Needed: the moving tube of a trombone's hand slide. Two of them, joined by a U-shaped crook, run over two fixed inner tubes.

- Each inner tube touches only with its last 100 mm, which are 15.0 mm in diameter and chromed. Water and oil must seal the gap without dragging.
- From the open end at zero, the crook's tube, 16 mm outside, meets this tube at 663.5 mm, under a ferrule of 16.1 mm bore.
- A grip sleeve of 16.0 mm bore is soldered over the open end.
- The travel is 610 mm, by hand and at speed, so mass counts.
- Wet inside; sweat outside.
- The factory cost is tight, so special tube sizes should be avoided.
- Yearly number: 3,000.

The bore comes first. At 15.2 mm it leaves 0.1 mm a side round the 15.0 mm inner tube, thin enough for a wet film to seal. It must be the same along the whole stroke, so the tube is drawn and its bore is then sized.

Outside I use 5/8 inch, or 15.875 mm, a stock size. It slips into the 16.0 mm grip and the 16.1 mm ferrule with room for solder. The wall is then 0.34 mm and each tube weighs about 93 g. A 0.25 mm wall would save about 25 g on each, but it needs specially drawn tube, and the cost rules that out.

Yellow brass, C260, draws well and solders easily. The tube is cut square at 663.5 mm and has no other features, because any step or hole in the bore would break the film. Lacquer protects the outside only.

The model, in OpenSCAD:

```openscad
// Outer tube.

$fn = 192;

OUTER = 5 / 8 * 25.4;
OUTER_BORE = 15.2;
INNER_S = 115;
ROOT_S = INNER_S + 25;
CUSHION_T = 3;
OUTER_S = ROOT_S + CUSHION_T;
CROOK_S = 806.5;

linear_extrude(CROOK_S - OUTER_S)
    difference() {
        circle(d = OUTER);
        circle(d = OUTER_BORE);
    }
```
